- Closes the mist unit's plastic housing from below, and carries its control board and plugs. It must come off for service. Datum: centre of its underside, z up, front at -y.
- Housing: 358 by 316 inside at z = 20. Each side wall has countersunk 3.4 mm holes at y = 0 and ±110, z = 11.
- Four locating pins below, at (±152, ±120), each with a 16 mm foot against the underside and an M5 thread. The feet stand on the chassis, as does the housing's edge. If that edge doesn't bear, the feet carry everything: 225 N.
- Two panel sockets, 16 mm thread, at (±25, -50), plugged from below.
- Board 110 by 110 centred on (116, 0), with 3.2 mm holes at x = 66, 116 and 166, y = ±50. It must stand clear of metal.
- Parts above hang down to z = 33.
- Damp air. Needed: 1,000 a year.

A flat floor with two upturned sides does the whole job, so I fold it from 1.5 mm galvanised sheet, which needs no coating against damp air.

The side flanges are 20 mm high and 260 mm long, 358 mm apart outside, so they lie along the housing's walls. Six clinch nuts in them take M3 screws from outside, because 1.5 mm of sheet holds too little thread for repeated service. Front and rear stay flat, with 0.7 mm of play to the walls, which spread a little toward the bottom.

The worst load comes when two feet across a diagonal carry everything: 225 / 2 = 113 N at a pin, 27 mm from the flange. The flange ends 10 mm past the pin, so that bends a strip only about 37 mm wide with 3,000 N mm, or 220 MPa. Soft galvanised sheet can yield at 140 MPa, so the sheet must be ordered as grade S250GD, which yields at 250 MPa or more.

The pins are screwed through 5.5 mm holes. The sockets have 16.2 mm holes, and six 4.2 mm holes take pressed-in standoffs for the board. All holes are cut with the outline, so their places agree.

CAD program (build123d, mm):

```python
"""Bottom pan."""

from math import radians, tan
from build123d import *

WALL = 3  # moulded covers
CLEAR = {3: 3.4, 4: 4.5, 5: 5.5, 6: 6.6}  # ISO 273 clearance holes
BASE_Z = 354
WAIST_Z = 450
SEAM_Z = 557
BODY_W = 357
BODY_D = 315
BODY_DRAFT = 1.5
SKIRT_DRAFT = 0.6
PAN_T, PAN_LIFT, PAN_FLANGE, PAN_SCREW_UP, PAN_SCREW_Y = 1.5, 6, 20, 17, 110
DOWEL_AT = (152, 120)
SOCKET_AT, SOCKET_D = (25, -50), 16  # GX16
BOARD_EDGE = 5
MIST_BOARD, MIST_AT = (110, 110), (116, 0)
PAN_Z = BASE_Z + PAN_LIFT
HANGING = (Align.CENTER, Align.CENTER, Align.MAX)


def slope(angle):
    return tan(radians(angle))


def both(*points):
    """Each point and its mirror image across x = 0."""
    return [(side * x, *rest) for x, *rest in points for side in (1, -1)]


def four(x, y):
    return both((x, y), (x, -y))


def bores(places, d, depth):
    """Round holes that run from each place down its z, in the part that is being built."""
    with Locations(*places):
        Cylinder(d / 2, depth, align=HANGING, mode=Mode.SUBTRACT)


def facing(point, way):
    """A place whose z points the given way."""
    return Plane(origin=point, z_dir=way).location


def body_size(z, inset=0.0):
    """Half width and half depth of the housing, less the inset, at height z above the ground; the pan's underside lies at PAN_Z."""
    grown = (SEAM_Z - max(z, WAIST_Z)) * slope(BODY_DRAFT) + max(WAIST_Z - z, 0) * slope(SKIRT_DRAFT) - inset
    return BODY_W / 2 + grown, BODY_D / 2 + grown


def bent(plane, t, width, *points):
    """A strip of sheet folded at right angles along the given middle line, with an inside radius of one thickness; the plane cuts its middle."""
    points = [Vector(point) for point in points]
    lefts = [Vector(0, 0, 1).cross(b - a).normalized() * t / 2 for a, b in zip(points, points[1:])]
    shifts = [lefts[0], *[a + b for a, b in zip(lefts, lefts[1:])], lefts[-1]]
    sides = [[point + shift * side for point, shift in zip(points, shifts)] for side in (-1, 1)]
    with BuildPart() as p:
        with BuildSketch(plane) as section:
            Polygon(*sides[0], *sides[1][::-1], align=None)
            for k, (a, b) in enumerate(zip(lefts, lefts[1:]), 1):
                for side, radius in zip(sides, (2 * t, t) if a.cross(b).Z > 0 else (t, 2 * t)):
                    fillet(section.vertices().sort_by_distance(side[k])[0], radius)
        extrude(amount=width / 2, both=True)
    return p.part


def board_holes(size, at=(0, 0)):
    return [(at[0] + x, at[1] + y) for x in (size[0] / 2 - BOARD_EDGE, 0, BOARD_EDGE - size[0] / 2) for y in (size[1] / 2 - BOARD_EDGE, BOARD_EDGE - size[1] / 2)]


def pan_nuts():
    """The places of the clinch nuts on the inside of the pan's flanges."""
    x = body_size(PAN_Z + PAN_FLANGE, WALL)[0] - PAN_T
    return [facing((side * x, y, PAN_SCREW_UP - PAN_LIFT), (-side, 0, 0)) for side in (1, -1) for y in (-PAN_SCREW_Y, 0, PAN_SCREW_Y)]


PAN_STANDOFFS = board_holes(MIST_BOARD, MIST_AT)

a, b = body_size(PAN_Z + PAN_FLANGE, WALL)
x = a - PAN_T / 2
with BuildPart() as p:
    with BuildSketch():
        RectangleRounded(2 * (a - 2 * PAN_T), 2 * b - 1, 14)
    extrude(amount=PAN_T)
    add(bent(Plane.XZ, PAN_T, 2 * PAN_SCREW_Y + 40, (-x, PAN_FLANGE), (-x, PAN_T / 2), (x, PAN_T / 2), (x, PAN_FLANGE)))
    with BuildSketch():
        for points, d in ((four(*DOWEL_AT), CLEAR[5]), (both(SOCKET_AT), SOCKET_D + 0.2), (PAN_STANDOFFS, 4.2)):
            with Locations(*points):
                Circle(d / 2)
    extrude(amount=PAN_T, mode=Mode.SUBTRACT)
    bores(pan_nuts(), 4.2, PAN_T)

result = p.part
```
